- Upper half of a saddle that holds a trumpet by its bell, in full view of museum visitors.
- Datum: the bell's axis, in the parting plane; thickness measured from the side toward the mouthpiece.
- Bell: outside radius 17.1 at 6 mm, growing by 1.4 over 12 mm.
- Rubber pad glued inside the cap: 3 mm thick, 160° of arc, to be squeezed by 0.3 mm when closed, however hard the screws are turned.
- Upright below: clear, 12 thick, 60 wide at its top, with M4 threads 12 deep at ±25, in mid-thickness.
- Forces on the valves press the trumpet down into the saddle, so the cap only keeps it in place.
- Staff open it to lift the trumpet out.
- 4 a year.

The cap continues a clear upright, so it is routed from the same kind of 12 mm cast acrylic, 60 mm wide, and polished.

Its seat is a cone, because the bell widens here. The radius grows from 19.1 to 20.5 mm. At mid-thickness that is 19.8 mm: 17.1 for the bell and 2.7 for a 3 mm pad. A plain cylinder would pinch the pad at one edge and leave it loose at the other. The cap seats flat on the upright, so the squeeze is set by the cut and not by the screws.

At 30 mm high it keeps 9.5 mm of acrylic above the widest part of the seat. Two 4.5 mm holes are drilled down through it in a jig, with about 2.9 mm left beside the seat and 2.75 mm outside. M4 × 40 screws then enter the upright by 10 mm. The upper corners have a 1.5 mm radius, which ends where the screw heads begin.

The part in build123d (millimetres):

```python
"""Bell cap."""

from build123d import *

CLEAR = {3: 3.4, 4: 4.5, 5: 5.5, 6: 6.6, 8: 9}
STAND_T = 12
BELL_SADDLE, BELL_FLARE, BELL_TOP, BELL_SCREWS, BELL_CAP_H = 19.1, 1.4, 60, 25, 30  # the saddle widens with the bell
BACK = Rot(-90, 0, 0)


def half_section(outline):
    """The sketch of a round piece, closed along its axis."""
    with BuildSketch(Plane.XZ) as sketch:
        with BuildLine():
            points = [(0, outline[0][1]), *outline, (0, outline[-1][1]), (0, outline[0][1])]
            for start, end in zip(points, points[1:]):
                if len(end) == 3:
                    RadiusArc(start[:2], end[:2], end[2])
                elif start[:2] != end:
                    Line(start[:2], end)
        make_face()
    return sketch.sketch


def turned(outline, bore=0):
    with BuildPart() as part:
        revolve(half_section(outline), Axis.Z)
        if bore:
            Hole(bore / 2)
    return part.part


def saddle_seat(saddle, flare=0):
    return turned([(saddle, 0), (saddle + flare, STAND_T)])


width = BELL_TOP
height = BELL_CAP_H
seat = saddle_seat(BELL_SADDLE, BELL_FLARE)
screws = BELL_SCREWS

with BuildPart() as cap:
    with BuildSketch() as outline:
        Rectangle(width, height, align=(Align.CENTER, Align.MIN))
        fillet(outline.vertices().group_by(Axis.Y)[-1], 1.5)
    extrude(amount=STAND_T)
    add(seat, mode=Mode.SUBTRACT)
    with Locations(*[Pos(s * screws, 0, STAND_T / 2) * BACK for s in (-1, 1)]):
        Hole(CLEAR[4] / 2)

result = cap.part
```
